Upper wall of a gripper's air cylinder, which also carries three levers and guides the piston rod. Depths are below its top face, which bears on the body's ceiling.

- Body: seat Ø82 down to 11.2, then Ø92 to 16.5, to be sealed there; M8 screws from above on a 45 mm circle at 30, 150 and 270°; a 4 mm dowel at radius 33, 270°
- Rod: Ø27.93, sliding 14.5, sealed by a 28 × 2.5 O-ring. When it is down, its head lies from 3.75 to 9.75, and below that a Ø13 groove for the levers' inner noses, to 18.75
- Levers at 90, 210 and 330°: 16 thick, on 8 × 40 pins at radius 26, depth 7; hub Ø15; inner noses dip to 18.7; each lever is lowered in 6.6 outside its place, past the rod's head, and then slid in
- Piston: stops against this part at depth 25. When it is up, there is room to 25 inside Ø59, 21.5 inside Ø80 and 18.5 beyond
- Load: 8 bar from below, 5.8 kN at the stop, up to 8.7 kN on one pin
- Pins must come out again for repair
- 400 a year

The pins decide the material. With 8.7 kN on one of them, each cheek holds 11.9 mm of pin and bears 8,700 / (2 × 8 × 11.9) = 46 MPa, which 7075-T6 takes. Each hole is reamed through both cheeks in line and ends in a 6 mm knock-out hole, so the pin can be driven out.

Top face, spigot, flange and rod passage are turned in one chucking, so the rod runs true to the cylinder.

The rod seal sits in a Ø50 hub that reaches down into the piston's hollow, and the hub's face is the piston's stop. The passage runs the full 25 mm height, apart from the lever slots and the seal's groove. It guides the rod over less than that, because the rod's own groove passes through it: just past mid-stroke, when the head has left the passage, only the lowest 13 mm guides. The piston's rim strays most when the piston is down: it is then 15 mm below the passage, which guides shank and head over a length of 20 mm. Hard anodising leaves 0.045 mm of play in the passage and 0.02 in the Ø82 seat, and the piston has 0.07 on the rod's foot, so the rim strays 0.01 + 0.0225 + 15 × 0.045 / 20 + 0.035 = 0.10 mm. It has 0.14 mm of room in the anodised bore.

The slots are 16.2 mm wide. Their floors lie at depth 14.9, with 3.1 mm of flange left below to hold the air. Nearer the axis they go down to 19.1, to clear the noses.

The model, in CadQuery:

```python
"""Lever carrier. The top face, which bears on the body's ceiling, is z = 0."""

import math
import cadquery as cq

JAW_ANGLES = (90, 210, 330)
MOUNT_ANGLES = (30, 150, 270)
EDGE = 0.3  # broken edges
LEAD = 0.5  # lead-in chamfers
CONE_L, CONE_ANGLE = 1.5, 20  # lead-in cone at the top of the passage, where the rod goes in
CONE_SLOPE = math.tan(math.radians(CONE_ANGLE))
CONE = CONE_L * CONE_SLOPE
SLIP = 0.07
LOOSE = 0.2
PRESS = 0.02  # interference of pins in aluminium
REAM_STOCK = 0.2
TAP_DRILL = {6: 5, 8: 6.8}
DRILL_POINT = 140
POCKET_CORNER = 4
FLANGE_SEAT_D = 92
SPIGOT_SEAT_D, CEILING_Z = 82, 52.5  # centres the carrier, which bears on the ceiling
PIVOT_R, PIVOT_Z = 26, 45.5
PIVOT_D, PIVOT_L = 8, 40
LEVER_T = 16
SPIGOT_D, SPIGOT_CHAMFER = SPIGOT_SEAT_D - SLIP, 1
FLANGE_D, FLANGE_Z, FLANGE_TOP = FLANGE_SEAT_D - LOOSE, 34.5, 41
CARRIER_SEAL_Z = 38.6
CARRIER_GLAND_D = 88.8
CARRIER_GLAND_W = 2.6
HUB_D, HUB_Z = 50, 27.5  # carries the rod seal
PASSAGE_D = 28  # guides the rod
ROD_SEAL_Z = 30.4
ROD_GLAND_D = 32.2
ROD_GLAND_W = 3.3
LEVER_POCKET_W, LEVER_POCKET_END, LEVER_POCKET_Z = LEVER_T + LOOSE, 42.3, 37.6
NOSE_POCKET_END, NOSE_POCKET_Z = 27, 33.4
PIN_ENTRY_D, KNOCK_OUT_D = 8.6, 6  # counterbore that leads a pivot pin in, and the hole that it is driven out by
DOWEL_D = 4
DOWEL_DEPTH = 7
DOWEL_R = 33
CARRIER_THREAD_DEPTH = 14
CARRIER_DRILL_DEPTH = 17
INNER_PCD = 45
SCREW_D = 8


def polar(radius, angle):
    return radius * math.cos(math.radians(angle)), radius * math.sin(math.radians(angle))


def cut_turned(body, tool, angles):
    """Cut the tool from the body at each angle about Z."""
    for angle in angles:
        body = body.cut(tool.rotate((0, 0, 0), (0, 0, 1), angle))
    return body


def point_length(d):
    return d / 2 / math.tan(math.radians(DRILL_POINT / 2))


INNER_SPOTS = [polar(INNER_PCD / 2, a) for a in MOUNT_ANGLES]
DOWEL_SPOT = polar(DOWEL_R, MOUNT_ANGLES[2])


def revolved(points, datum=0):
    """A solid of revolution about Z from its half section, as (radius, height) points; the height datum becomes z = 0."""
    return cq.Workplane("XZ", origin=(0, 0, -datum)).polyline(points).close().revolve(360, (0, 0, 0), (0, 1, 0))


def gland(mouth, floor, middle, width):
    """The four corners of a groove in a half section, upward."""
    return [(mouth, middle - width / 2), (floor, middle - width / 2), (floor, middle + width / 2), (mouth, middle + width / 2)]


def blind_hole(drill, drill_depth, size, depth, lead=EDGE):
    """A drilled hole down from z = 0 with its mouth chamfered, tapped or reamed to size over depth."""
    r = size / 2
    return revolved([
        (0, 0), (r + lead, 0), (r, -lead), (r, -depth), (drill / 2, -depth),
        (drill / 2, -drill_depth), (0, -drill_depth - point_length(drill))])


def tapped_hole(size, depth, drill_depth):
    return blind_hole(TAP_DRILL[size], drill_depth, size, depth)


def pivot_hole():
    """From its counterbore's floor at z = 0: the pin's reamed seat, a shoulder, and the knock-out hole."""
    entry, seat, core, way = PIN_ENTRY_D / 2, (PIVOT_D - PRESS) / 2, (PIVOT_D - REAM_STOCK) / 2, KNOCK_OUT_D / 2
    return revolved([
        (0, PIVOT_L), (entry, PIVOT_L), (entry, point_length(PIN_ENTRY_D - PIVOT_D)), (seat, 0), (seat, -PIVOT_L), (core, -PIVOT_L), (core, -PIVOT_L - LEAD),
        (way, -PIVOT_L - LEAD - point_length(2 * (core - way))), (way, -2 * PIVOT_L), (0, -2 * PIVOT_L)])


spigot, flange, hub, passage, half = SPIGOT_D / 2, FLANGE_D / 2, HUB_D / 2, PASSAGE_D / 2, LEVER_POCKET_W / 2
blank = revolved([
    (passage + EDGE, HUB_Z), (hub, HUB_Z), (hub + FLANGE_Z - HUB_Z, FLANGE_Z), (flange - EDGE, FLANGE_Z), (flange, FLANGE_Z + EDGE),
    *gland(flange, CARRIER_GLAND_D / 2, CARRIER_SEAL_Z, CARRIER_GLAND_W), (flange, FLANGE_TOP - LEAD), (flange - LEAD, FLANGE_TOP),
    (spigot, FLANGE_TOP), (spigot, CEILING_Z - SPIGOT_CHAMFER), (spigot - SPIGOT_CHAMFER, CEILING_Z), (passage + CONE, CEILING_Z), (passage, CEILING_Z - CONE_L),
    *reversed(gland(passage, ROD_GLAND_D / 2, ROD_SEAL_Z, ROD_GLAND_W)), (passage, HUB_Z + EDGE)], datum=CEILING_Z)
pin_hole = pivot_hole().rotate((0, 0, 0), (1, 0, 0), -90).translate((PIVOT_R, PIVOT_L / 2, PIVOT_Z - CEILING_Z))
screw_hole = tapped_hole(SCREW_D, CARRIER_THREAD_DEPTH, CARRIER_DRILL_DEPTH)
dowel_hole = blind_hole(DOWEL_D - REAM_STOCK, DOWEL_DEPTH + 1, DOWEL_D - PRESS, DOWEL_DEPTH)

# Lever slots through the spigot, with a lead-in along their top edges
wall = [(half, FLANGE_TOP - CEILING_Z), (half, -LEAD), (half + LEAD, 0)]
slot = cq.Workplane("YZ").polyline([*wall, *[(-y, z) for y, z in reversed(wall)]]).close().extrude(flange)
carrier = cut_turned(blank, slot, JAW_ANGLES)
# They are sunk into the flange, and deeper where the noses dip
for end, floor in ((LEVER_POCKET_END, LEVER_POCKET_Z), (NOSE_POCKET_END, NOSE_POCKET_Z)):
    pocket = (
        cq.Workplane("XY", origin=(0, 0, floor - CEILING_Z))
        .box(end, LEVER_POCKET_W, FLANGE_TOP - floor, centered=(False, True, False))
        .edges("|Z").fillet(POCKET_CORNER)
    )
    carrier = cut_turned(carrier, pocket, JAW_ANGLES)
carrier = cut_turned(carrier, pin_hole, JAW_ANGLES)
for x, y in INNER_SPOTS:
    carrier = carrier.cut(screw_hole.translate((x, y, 0)))
carrier = carrier.cut(dowel_hole.translate((*DOWEL_SPOT, 0)))

result = carrier
```
